Cables enter a robot's rolling forearm from behind, through a gear wheel that turns ±300°. This piece stands still and keeps them off the wheel. Depths are from the gear cover's rear face.
- Cover: flat round seat 188 mm across, an opening of at least 126 mm, three M5 threads on a 166 mm circle.
- Wheel: 108 mm bore, from 18 to 155 mm deep, turning.
- Through it run a cable bundle of about 20 mm and a corrugated conduit of 43 mm. Both twist, slide and press on the mouth from any side.
- No sharp edge may touch them, and no grease may be needed.
- It must come off to the rear.
- 1,500 a year.

Everything here rubs, so the material comes first: acetal slides dry and spares the cable jackets. At 1,500 a year a mould pays, and it gives the curved mouth for nothing.

The sleeve is 150 mm long and so covers all but the last 5 mm of the turning bore. It is 104 mm outside at most, which leaves 2 mm all round to the wheel. With a 3 mm wall the bore is 98 mm at the mouth and 95 at the tip, room for both lines side by side. That taper, about half a degree, is also the draft that lets it leave the mould.

At the rear the wall rolls outward into a lip 16 mm high, with a 14 mm radius where the lines bend in. The lip is hollow behind, so the wall stays near 3 mm and does not sink. Outside it a flange of 184 mm lies on the cover and takes three M5 screws.

At the sleeve's tip the inner edge has a radius of 2 mm, which leaves 1 mm of the wall flat. A square corner here would miss the brief, as the lines can rub on this edge where they pass into the forearm. The mould half that shapes the sleeve's outside has to form the radius, as the core leaves to the rear, and no flash may stand where the two meet.

The part in CadQuery (millimetres):

```python
"""Cable guide."""

import cadquery as cq

CLEARANCE = {3: 3.4, 4: 4.5, 5: 5.5, 6: 6.6, 8: 9, 10: 11, 12: 13.5, 16: 17.5}

GUIDE_BOLTS = (166, 3, 5)  # circle, count, size
LINER_WALL, LINER_LENGTH, LINER_R, LINER_FLANGE_R, LINER_LIP = 3, 150, 52, 92, 16  # a drafted sleeve with a rolled lip and a rounded tip
# A third number rounds that corner.
CABLE_GUIDE = [(LINER_R - 1.5, -LINER_LENGTH), (LINER_R, LINER_LIP - LINER_WALL, 11), (71, LINER_LIP - LINER_WALL, 5), (72, 0, 4), (LINER_FLANGE_R, 0),
               (LINER_FLANGE_R - 0.2, LINER_WALL, 1), (74.8, LINER_WALL, 1.5), (73.8, LINER_LIP, 8), (LINER_R - LINER_WALL, LINER_LIP, 14), (LINER_R - LINER_WALL - 1.5, -LINER_LENGTH, 2)]

section = cq.Sketch().polygon([point[:2] for point in [*CABLE_GUIDE, CABLE_GUIDE[0]]])
for x, z, *radius in CABLE_GUIDE:
    if radius:
        section = section.reset().vertices(cq.selectors.NearestToPointSelector((x, z, 0))).fillet(radius[0])
section.reset()

circle, count, size = GUIDE_BOLTS
piece = (
    cq.Workplane("XZ")
    .placeSketch(section)
    .revolve(360, (0, 0, 0), (0, 1, 0))
    # screws
    .copyWorkplane(cq.Workplane("XY", origin=(0, 0, LINER_WALL)))
    .polarArray(circle / 2, 180 / count, 360, count)
    .hole(CLEARANCE[size], LINER_WALL + 1)
)

result = piece
```
